Two of these form the long sides of a push cart that carries a welding robot. A lift truck also picks the cart up by them, with tines 100 mm wide and 40 thick entering at the front end.

The cart is 1,400 mm long. Measured from the front end and the side's middle line:
- Below: wheel plates, 140 mm square, at 100 and 1,322; floor-lock plates of the same size at 382 and 1,122, set 25 outward.
- Inner face: cross beams 60 wide at 30, 597 and 1,370.
- On top: levelling feet 56 across at 21 and 705, set 3 outward, each pressing with up to 1.5 kN; a 32 mm handle tube at 1,372, set 25 inward.

All but the feet are welded on. For the arm leaning out, allow the cart's whole 4.6 kN on one side. Indoor use; 160 a year.

The truck needs a tunnel and the cart needs a beam, so one hollow section does both. I take 200 x 80 x 5 in S235, sawn to 1,400 mm and coated after welding.

The width comes from the lock plates: set 25 outward, they reach 95 mm from the middle, and 200 keeps them under the tube. Inside, 190 x 70 leaves a 100 x 40 tine room for a driver's aim.

As a beam it has plenty in hand. With 4.6 kN midway between wheels 1,222 mm apart the stress is about 18 MPa. The wall is settled by the feet, the front one only 21 mm from the open end. Taking a strip 116 wide there over the 190 mm span, 1.5 kN gives about 150 MPa at 5 mm, but about 410 at 3 mm, beyond the steel's 235.

No holes are needed. The open ends have their edges broken 0.3 mm, as hands reach them.

CAD program (CadQuery, mm):

```python
"""Fork tube."""

import cadquery as cq

CUT_EDGE = 0.3
CART_LENGTH = 1400
FORK_W, FORK_H, FORK_WALL = 200, 80, 5


def box_tube(w, h, wall, length, edge):
    """Hollow section along z from 0."""
    bore = cq.Workplane("XY").rect(w - 2 * wall, h - 2 * wall).extrude(length).edges("|Z").fillet(wall)
    return (
        cq.Workplane("XY")
        .rect(w, h)
        .extrude(length)
        .edges("|Z")
        .fillet(2 * wall)
        .cut(bore)
        .faces("|Z")
        .edges()
        .chamfer(edge)
    )


result = box_tube(FORK_W, FORK_H, FORK_WALL, CART_LENGTH, CUT_EDGE)
```
